- Seals a thin steel floor plate under a robot's cast base.
- Datum: the drum's centre, with the connector box toward −x.
- Seat: an 11 mm wide ledge in a rebate. The rebate's outline is a 173 mm radius circle with a tongue 159 mm wide, ending at x = −260.5 with 14 mm corners; the inner corners have 10 mm radius.
- The plate is 2.5 mm thick. Seventeen M4 screws hold it: eleven at radius 167.5 mm, every 30° from −150° to +150°, so about 88 mm apart; six at (−190, ±74), (−238, ±74) and (−255, ±30).
- Up to 2.5 mm of height is free between ledge and plate once the screws are tight.
- Standing damp and dust from the floor, IP54.
- 300 a year.

A 2.5 mm plate held every 88 mm would bow between its screws over solid rubber. The seal must therefore close under light pressure, and closed-cell EPDM foam does that without soaking up water. It is 3 mm thick and squeezed to 2 mm, which fits the free height and takes up some waviness in the plate.

The band follows the rebate's outline, whose wall keeps it from straying outward, and is 12 mm wide, 1 mm more than the ledge, so the ledge stays covered where its cast inner edge comes out up to 1 mm wide. Seventeen 4.5 mm holes lie 5.5 mm from the outer edge, and the screws hold the soft ring in place.

It is cut as one closed ring by a steel-rule die in a single stroke. Such a die is cheap enough for 300 a year, and the ring has no joints.

The part in CadQuery (millimetres):

```python
"""Floor gasket."""

import math
import cadquery as cq

FOAM = 3
CLEAR = {3: 3.4, 4: 4.5, 5: 5.5, 6: 6.6, 8: 9, 10: 11, 16: 18}
FLOOR = [(0, 0, 173), (-160, 89.5, -10), (-246.5, 65.5, 14), (-246.5, -65.5, 14), (-160, -89.5, -10)]  # rebate under drum and box, for the plate that closes them
LEDGE = (11, 23, 42)
FLOOR_PITCH, FLOOR_BOX_HOLES = 30, [(-190, 74), (-238, 74), (-255, 30)]  # degrees between its screws round the drum, and those on each side of the box


def polar(r, degrees, u=0, v=0):
    return u + r * math.cos(math.radians(degrees)), v + r * math.sin(math.radians(degrees))


def arcs(outline, inset=0):
    """Start, middle and end of each arc of an outline."""
    ways = []
    for (u, v, r), (p, q, s) in zip(outline, outline[1:] + outline[:1]):
        ways.append(math.degrees(math.atan2(q - v, p - u) - math.asin((s - r) / math.hypot(p - u, q - v))))
    out = []
    for (u, v, r), a, b in zip(outline, ways[-1:] + ways, ways):
        turn = (b - a) % 360 if r > 0 else -((a - b) % 360)
        out.append([polar(r - inset, a - 90 + turn * f, u, v) for f in (0, 0.5, 1)])
    return out


def plate(outline, thick, inset=0):
    parts = arcs(outline, inset)
    rim = cq.Workplane("XY").moveTo(*parts[0][0])
    for (_, middle, end), following in zip(parts, parts[1:] + parts[:1]):
        rim = rim.threePointArc(middle, end).lineTo(*following[0])
    return rim.close().extrude(thick)


FLOOR_HOLES = [polar(FLOOR[0][2] - LEDGE[0] / 2, FLOOR_PITCH * k) for k in range(-5, 6)] + [(x, hand * y) for x, y in FLOOR_BOX_HOLES for hand in (-1, 1)]
FLOOR_SEAL_W = LEDGE[0] + 1
window = plate(FLOOR, FOAM, inset=FLOOR_SEAL_W)
m = 4

seal = (
    plate(FLOOR, FOAM)
    .cut(window)
    .faces(">Z")
    .workplane(origin=(0, 0, 0))
    .pushPoints(FLOOR_HOLES)
    .hole(CLEAR[m])
)

result = seal
```
